This piece closes the underside of a toy quadcopter's arm, over the motor's gear and the wires. Datum: the arm's hinge axis, x towards the rotor, z from the floor, mm. The pod's lower edge lies at z 9: radius 13.1 round x 38.5, narrowing to 14.8 wide at x 20.4, wall 0.95. From there to the hinge the beam's underside is at z 15.2, with an open wire channel 5.4 wide up to x 7.5 and 4 wide at x 4.5. The pod's wall is open 9 wide at its inner end, up to z 15.2, and 3.9 wide at its outer end, up to z 10.2. Screws of 1.4 go up at x 16.8 into a boss in the beam's channel, with its face at z 16.2, and at x 51.7 into a lug with its face at z 10.2. The motor, 8.5 across at x 25.7, has its face at z 14.9 and must not slip down; its pinion is 4.6 across. The rotor shaft's 4 mm head ends at z 9.6 and drops when the propeller is off. Its wheel, 22.4 across, has the underside of its rim at z 11.6 and drops with it. Cooling air must leave here. A hand may press up with 10 N. Yearly need: 800,000.

The two levels to be closed, z 9 and z 15.2, set the shape: a 1.0 plate under the pod, a riser at its inner end, and a raised tail that closes the wire channel. In ABS that is one moulding, parted in steps, without slides.

Two posts of 1.9 stand beside the pinion and end 0.1 under the motor, so it can't work loose. Six holes of 5.7 in a ring let the air out, with 1.4 left between them. The ring leaves a solid middle 8.5 across, which catches the shaft's head after 0.6 of drop.

Two pegs inside the pod's wall locate the plate. The outer ear rises to the lug and has room below for the screw's head. The inner screw goes through a boss under the tail.

The part in CadQuery (millimetres):

```python
"""Pod cover. Closes the pod, and with its tail the beam's wire channel."""

from math import acos, atan2, cos, hypot, sin
import cadquery as cq

DRAFT = 1.0
SEAM_Z = 18  # the screw holes are cut up to here
ARM_LENGTH = 38.5  # fold axis to rotor
SMALL_CLEAR_D = 1.6
KEYHOLE_X = 4.2
BEAM_W = 9
BEAM_LOW_Z = 15.2
POD_R, POD_END_X, POD_END_W, POD_WALL = 13.1, 20.4, 14.8, 0.95
POD_LOW_Z = 9
COVER_T = 1.0
COLLAR_X = 19
CHANNEL = [(KEYHOLE_X - 0.2, 2), (4.5, 2), (7.5, 2.7), (19.6, 2.7), (21, 3.4), (22.4, 3.4)]  # x, half width: its walls bear a hand's push on the pod
COVER_SCREWS = (16.8, ARM_LENGTH + 13.2)  # x
EAR_Z = 10.2
EAR_D = 3.6
TAIL_BOSS_Z = 9.9
COVER_VENTS, COVER_VENT_R, COVER_VENT_D = 6, 7.1, 5.7
MODULE = 0.4
PINION_TEETH = 9
WHEEL_TEETH = 55
MOTOR_X = ARM_LENGTH - MODULE * (PINION_TEETH + WHEEL_TEETH) / 2
MOTOR_Z = 14.9


def block(x0, x1, width, z0, z1):
    """A box centred across the beam."""
    return cq.Workplane(origin=((x0 + x1) / 2, 0, z0)).rect(x1 - x0, width).extrude(z1 - z0)


def pod_wire(z, by=0):
    """The pod's outline, moved inward."""
    dx, dy = POD_END_X - ARM_LENGTH, POD_END_W / 2
    side = atan2(dy, dx) - acos(POD_R / hypot(dx, dy))
    r, x = POD_R - by, POD_END_X + by
    corner = (r - (x - ARM_LENGTH) * cos(side)) / sin(side)
    tx, ty = ARM_LENGTH + r * cos(side), r * sin(side)
    outline = (
        cq.Workplane(origin=(0, 0, z))
        .moveTo(tx, ty)
        .lineTo(x, corner)
        .lineTo(x, -corner)
        .lineTo(tx, -ty)
        .threePointArc((ARM_LENGTH + r, 0), (tx, ty))
        .close()
    )
    return outline.val().fillet2D(1.7 - by, outline.vertices("<X").vals())


def pod(z0, z1, by0, by1):
    return cq.Workplane(obj=cq.Solid.makeLoft([pod_wire(z0, by0), pod_wire(z1, by1)], True))


def ear_room(top):
    """Under the cover's outer ear, for the screw's head."""
    x = COVER_SCREWS[1]
    head = cq.Workplane(origin=(x, 0, 0)).circle(2.9 / 2).extrude(top)
    return head.union(block(x - 0.1, x + 3, EAR_D + 0.2, 0, top))


low, inner, outer = POD_LOW_Z - COVER_T, (COVER_SCREWS[0], 0), (COVER_SCREWS[1], 0)
w, tail_z = BEAM_W / 2 - 0.2, BEAM_LOW_Z + COVER_T

ear = (
    cq.Workplane(origin=(*outer, EAR_Z - COVER_T))
    .circle(EAR_D / 2)
    .extrude(COVER_T)
    .union(block(outer[0] - 2.5, outer[0] - 0.1, EAR_D + 0.1, low + 0.5, EAR_Z))
)
cover = pod(low, POD_LOW_Z, 0.45, 0.05).union(ear).cut(ear_room(EAR_Z - COVER_T))

pilot_y = POD_R - POD_WALL - 1
pilots = (
    cq.Workplane(origin=(0, 0, POD_LOW_Z))
    .pushPoints([(ARM_LENGTH, s * pilot_y) for s in (1, -1)])
    .circle(1.8 / 2)
    .extrude(1.5)
    .faces(">Z")
    .chamfer(0.3)
)
cover = cover.union(pilots)

# these keep the motor up in its tower
for s in (1, -1):
    post = (
        cq.Workplane(origin=(MOTOR_X - 1.2, s * 3.4, POD_LOW_Z))
        .circle(1.9 / 2)
        .extrude(MOTOR_Z - 0.1 - POD_LOW_Z, taper=DRAFT)
    )
    cover = cover.union(post)

# collar, from the pod's floor up to the tail
x0, x1 = COLLAR_X + 0.3, POD_END_X + 0.05
x2, x3 = COLLAR_X + 0.15, POD_END_X - 0.1
collar = (
    cq.Workplane(origin=(0, 0, low))
    .moveTo((x0 + x1) / 2, 0)
    .rect(x1 - x0, 2 * (w - 0.1))
    .workplane(offset=BEAM_LOW_Z - 0.1 - low)
    .moveTo((x2 + x3) / 2, 0)
    .rect(x3 - x2, 2 * w)
    .loft(ruled=True)
)
cover = cover.union(collar).union(block(POD_END_X - 0.5, POD_END_X + 1, 2 * (w - 0.2), low, POD_LOW_Z))

# tail, in the wire channel
half = [(x + 0.4, y - 0.15) for x, y in CHANNEL[1:4]]
tail = (
    cq.Workplane(origin=(0, 0, BEAM_LOW_Z - 0.1))
    .polyline([*[(x, -y) for x, y in half], *reversed(half)])
    .close()
    .extrude(tail_z - BEAM_LOW_Z + 0.1)
)
cover = cover.union(tail)

# screw boss and its rib, hanging from the tail
down = cq.Plane(origin=(0, 0, BEAM_LOW_Z), xDir=(1, 0, 0), normal=(0, 0, -1))
boss = cq.Workplane(down).moveTo(*inner).circle((EAR_D + 0.3) / 2).extrude(BEAM_LOW_Z - TAIL_BOSS_Z, taper=DRAFT)
rib = (
    cq.Workplane(down)
    .moveTo((inner[0] + COLLAR_X + 0.8) / 2, 0)
    .rect(COLLAR_X + 0.8 - inner[0], 1.4)
    .extrude(BEAM_LOW_Z - TAIL_BOSS_Z, taper=DRAFT)
)
cover = cover.union(boss).union(rib)

screws = cq.Workplane().pushPoints([inner, outer]).circle(SMALL_CLEAR_D / 2).extrude(SEAM_Z)
# cooling air leaves here; the middle catches the shaft's head while the propeller is off
vents = (
    cq.Workplane(origin=(ARM_LENGTH, 0, 0))
    .polarArray(COVER_VENT_R, 180 / COVER_VENTS, 360, COVER_VENTS)
    .circle(COVER_VENT_D / 2)
    .extrude(SEAM_Z)
)

result = cover.cut(screws).cut(vents)
```
